The thumb of a prosthetic hand is posed by turning a nylon ball through 105° by hand, and one of these parts carries the ball at each pole. Measured along the axis from the ball's centre, the ball has a 4 mm reamed bore from 11.4 mm to its end face at 17 mm; the nylon palm has one from 17.3 to 21.5 mm, which opens to 4.3 mm from there outward. With 400 needed a year, each must go in from outside once the ball is in place, stay put under about 60 N across it, and come out the same way for repair.

Nothing wider than 4.3 mm passes the way in, so a head is impossible. The pin has to hold by its own fit in the palm and turn freely in the ball.

It is 8.1 mm long, with two diameters. The inner 3.9 mm is a smooth 3.95 mm journal, which runs in the ball's bore. The rest is knurled to 4.06 mm and presses into the palm. The step lies where the palm begins, so the knurl never touches the ball.

The 60 N acts about 2 mm from the palm's face and bends the pin to 60 × 2 / 6.05 = 20 MPa, which is little for steel. In the ball's nylon it makes 60 / (3.95 × 3.3) = 4.6 MPa, low enough for a joint turned by hand. The palm is pressed harder, because the pin overhangs: the load lies 4.1 mm from the middle of the knurl's full 3.6 mm, and makes 60 / (4.06 × 3.6) + 6 × 60 × 4.1 / (4.06 × 3.6²) = 32 MPa at the seat's inner end. Nylon bears 48, so the seat holds, but it and not the pin sets the limit.

An M2 thread in the outer end takes a puller screw. Stainless 303 turns well and does not rust from damp hands. The pin is turned and knurled in one chucking, which keeps both diameters in line.

The part in CadQuery (millimetres):

```python
"""Swivel pin."""

import cadquery as cq

GAP = 0.3  # between printed pieces that move
TIGHT = 0.06
RUN = 0.05
MOUND_H = 17
SWIVEL_PIN, SWIVEL_PIN_Z, PULLER = 4, (13.4, 21.5), (3, 4)  # a stub at each pole; its end has an M2 thread for a puller: thread, hole


def spindle(profile):
    points = [(0, profile[0][1]), *profile, (0, profile[-1][1])]
    return cq.Workplane("XZ").polyline(points).close().revolve(360, (0, 0, 0), (0, 1, 0))


def swivel_pin_profile():
    """The journal in the swivel, then the knurled seat in the palm."""
    (tip, end), step, journal, seat = SWIVEL_PIN_Z, MOUND_H + GAP, (SWIVEL_PIN - RUN) / 2, (SWIVEL_PIN + TIGHT) / 2
    return [(journal - 0.3, tip), (journal, tip + 0.3), (journal, step), (seat, step + 0.3), (seat, end - 0.3), (seat - 0.3, end)]


pin = spindle(swivel_pin_profile())
for d, depth in zip((2, 1.6), PULLER):
    pin = pin.faces(">Z").workplane(origin=(0, 0, SWIVEL_PIN_Z[1])).hole(d, depth)

result = pin
```
